- Oil-filled case round the end of an underwater spool's shaft, with its bearing, seal and slip ring. Two a year.
- Datum: a side plate's inner face, inboard positive.
- Plate: 19 mm thick, 78.2 mm hole; four M5 screws from outside on a 91 mm circle.
- Bearing 20 × 32 × 7 mm at 32 to 39; seal 22 × 30 × 4 mm at 40.5 to 44.5. Both need holding lengthwise.
- Slip ring: 54 mm across, 16 to 29, two M3 screws on a 45 mm circle.
- Lid: 68 mm, with a 64 × 2 mm O-ring, from −4 to 4; it opens from outside.
- Two M8×1 fittings with O-rings, 90 degrees apart, at 21.
- The spool's screw heads turn past at 47.3 within radius 27, and at 46.7 between radii 45 and 56.
- Bearing load 130 N; oil 0.2 bar over the sea.

Everything must go in from outside along one axis, so the bores step down inward and are turned in one chucking. Acetal needs no coating in the sea, and the bearing's 130 N on 32 × 7 mm is only 0.6 MPa.

- The body is 104 mm across and stops at 39. Only a 56 mm boss goes on to 46, inside the outer screw heads and 1.3 mm short of the inner ones.
- Two grooves, 33.7 mm across, take retaining rings on each side of the bearing. The inboard ring also holds the seal.
- A 78 mm spigot centres the case in the plate.
- The lid's ring sits in a 71 mm groove, which leaves 3.5 mm of wall. Oil pushes the lid with 0.02 × 3,632 = 73 N.
- The mouth is 69.2 mm as far as that groove, so the O-ring passes its edges unsqueezed. An 18 degree cone behind it then squeezes the ring.
- Spot faces of 18 mm give the fittings' O-rings a flat seat.

The part in build123d (millimetres):

```python
"""Slip ring housing. The side plate's inner face, the brief's datum, is at z = -114; z rises inboard."""

import math
from typing import NamedTuple
from build123d import *

INNER = 114
LEAD_IN = 0.5
RING_CASE_D = 104
RING_SPIGOT_D = 78
RING_SCREW_R = 45.5
RING_PORT_X = -93
RING_CASE_X, RING_SEAL_X, RING_BEARING_X, RING_FLOOR_X, LID_X, LID_D, LID_T = -68, -69.5, -75, -85, -110, 68, 8
BEARING_RING, BEARING_GROOVE_W = (28.9, 33.7, 1.2), 1.3  # the spool's bearing lies between two spiral rings, of which the inboard one also holds the seal
LID_MOUTH_D, LID_CONE_ANGLE, LID_CONE_BLEND = 69.2, 18, 2  # the lid's O-ring passes the spiral ring's groove unsqueezed, and meets a lead-in to ISO 3601-2 behind it
SLIP_RING_HOLES = 45
RING_BOSS_R = 28
SPOT_FACE = (18, 1)  # for the O-ring of each of the housing's fittings
COARSE = {2.5: 0.45, 3: 0.5, 4: 0.7, 5: 0.8, 6: 1, 8: 1.25, 10: 1.5}
DOWN, UP = (0, 0, -1), (0, 0, 1)


def polar(radius, angle, about=(0, 0)):
    return about[0] + radius * math.cos(math.radians(angle)), about[1] + radius * math.sin(math.radians(angle))


def ring_of(radius, count, start=0, about=(0, 0)):
    return [polar(radius, start + 360 * k / count, about) for k in range(count)]


class Bulge(NamedTuple):
    """Between two corners of an outline: an arc of this radius, which bulges to the right."""
    radius: float


def outline(corners, plane=Plane.XY):
    """A face through corners (x, y). A third number rounds that corner, or chamfers it if negative."""
    points = [c for c in corners if not isinstance(c, Bulge)]
    bulges = {sum(not isinstance(c, Bulge) for c in corners[:k]) - 1: b.radius for k, b in enumerate(corners) if isinstance(b, Bulge)}
    edges, ends = [], []
    for k, corner in enumerate(points):
        p, size = Vector(*corner[:2]), corner[2] if len(corner) > 2 else 0
        u, v = ((Vector(*points[n % len(points)][:2]) - p).normalized() for n in (k - 1, k + 1))
        half = math.radians(u.get_angle(v)) / 2
        back = size / math.tan(half) if size > 0 else -size
        ends.append((p + u * back, p + v * back))
        if size > 0:
            edges.append(Edge.make_three_point_arc(ends[k][0], p + (u + v).normalized() * (size / math.sin(half) - size), ends[k][1]))
        elif size < 0:
            edges.append(Edge.make_line(*ends[k]))
    for k in range(len(points)):
        a, b = ends[k][1], ends[(k + 1) % len(points)][0]
        if k in bulges:
            rise = math.copysign(abs(bulges[k]) - math.sqrt(max(bulges[k] ** 2 - (b - a).length ** 2 / 4, 0)), bulges[k])
            edges.append(Edge.make_three_point_arc(a, (a + b) / 2 + (b - a).normalized().cross(Vector(UP)) * rise, b))
        elif (b - a).length > 1e-6:
            edges.append(Edge.make_line(a, b))
    face = Face(Wire(edges))
    return plane * (face if face.normal_at().Z > 0 else -face)


def section(profile):
    """The half section (radius, z) of a round piece."""
    return outline(profile, Plane.XZ)


class Bore(NamedTuple):
    """A hole that enters at a point. depth: of its full diameter, or of its thread; sink: the diameter of a countersink or chamfer; seat: a counterbore (diameter, depth)."""
    at: tuple
    d: float
    depth: float
    along: tuple = DOWN
    blind: bool = False
    pitch: float = 0
    sink: float = 0
    seat: tuple = ()
    floor: bool = False  # it ends in a flat floor

    @property
    def mouth(self):
        return self.seat[0] if self.seat else self.d

    def led_in(self, size=LEAD_IN):
        return self._replace(sink=self.mouth + 2 * size)

    @property
    def drill(self):
        return round((self.d - self.pitch) * 20) / 20

    @property
    def drilled(self):
        return self.depth + 2 * self.pitch * self.blind


def tapped(at, d, depth, along=DOWN, blind=True, pitch=None):
    return Bore(at, d, depth, along, blind, pitch or COARSE[d])


def radial(radius, angle, z):
    """The point on a round piece's side, and the way in from there."""
    return {"at": (*polar(radius, angle), z), "along": (*polar(-1, angle), 0)}


def holes(bores):
    """The solids that these holes take away."""
    cutters = []
    for b in bores:
        mouth = [(b.sink / 2, 0), (b.mouth / 2, (b.sink - b.mouth) / 2)] if b.sink else [(b.mouth / 2, 0)]
        mouth += [(b.mouth / 2, b.seat[1]), (b.d / 2, b.seat[1])] if b.seat else []
        core = [(b.drill / 2, b.depth), (b.drill / 2, b.drilled)] if b.pitch and b.blind else []
        wall = [(0, -1), (mouth[0][0], -1), *mouth, (b.d / 2, b.depth), *core, (0, b.drilled + 0.3 * b.drill * b.blind)]
        cutters.append(Solid.revolve(section(wall), 360, Axis.Z).moved(Plane(b.at, z_dir=b.along).location))
    return cutters


def groove(radius, root, start, width):
    """The corners of a square groove, in the order of travel."""
    return [(radius, start), (root, start), (root, start + width), (radius, start + width)]


RING_SCREWS = ring_of(RING_SCREW_R, 4, 45)


def lid_seat(wall, floor, lid):
    """The outer end of an oil-filled housing: its spigot in the starboard plate, and the room that a lid and a spiral ring close."""
    end = lid - LID_T - 6
    cone = (LID_MOUTH_D - LID_D) / 2 / math.tan(math.radians(LID_CONE_ANGLE))
    return [(LID_D / 2 - 2, floor), (LID_D / 2 - 2, lid), (LID_D / 2, lid), (LID_D / 2, lid - LID_T + cone, LID_CONE_BLEND),
            *groove(LID_MOUTH_D / 2, 35.5, lid - LID_T, -1.3), (LID_MOUTH_D / 2, end, -0.8), (RING_SPIGOT_D / 2, end, -0.8), (RING_SPIGOT_D / 2, wall)]


CLIP_X = RING_BEARING_X - 7
RING_CASE_PROFILE = [*lid_seat(-INNER, RING_FLOOR_X, LID_X), (RING_CASE_D / 2, -INNER, -0.5),
                     (RING_CASE_D / 2, RING_BEARING_X, -1), (RING_BOSS_R, RING_BEARING_X), (RING_BOSS_R, RING_CASE_X, -1),
                     (12, RING_CASE_X), (12, RING_SEAL_X), (15, RING_SEAL_X), (15, RING_BEARING_X + BEARING_RING[2], -0.3),
                     *groove(16, BEARING_RING[1] / 2, RING_BEARING_X + BEARING_RING[2], -BEARING_GROOVE_W)[1:],
                     *groove(16, BEARING_RING[1] / 2, CLIP_X, -BEARING_GROOVE_W), (16, RING_FLOOR_X, -0.4)]  # the grooves are to DIN 472
SLIP_RING_SCREWS, RING_PORTS, RING_PORT_R = ring_of(SLIP_RING_HOLES / 2, 2, 45), (0, 90), RING_CASE_D / 2 - SPOT_FACE[1]  # barb, fill coupling
SPOT_FACES = [Bore(d=SPOT_FACE[0], depth=SPOT_FACE[1], floor=True, **radial(RING_CASE_D / 2, a, RING_PORT_X)) for a in RING_PORTS]
RING_CASE_HOLES = [*[tapped((*p, -INNER), 5, 14, UP) for p in RING_SCREWS], *[tapped((*p, RING_FLOOR_X), 3, 9, UP) for p in SLIP_RING_SCREWS],
                   *[tapped(d=8, depth=20, blind=False, pitch=1, **radial(RING_PORT_R, a, RING_PORT_X)) for a in RING_PORTS]]

with BuildPart() as housing:
    revolve(section(RING_CASE_PROFILE), Axis.Z)
    add(holes(SPOT_FACES), mode=Mode.SUBTRACT)
    add(holes(RING_CASE_HOLES), mode=Mode.SUBTRACT)

result = housing.part
```
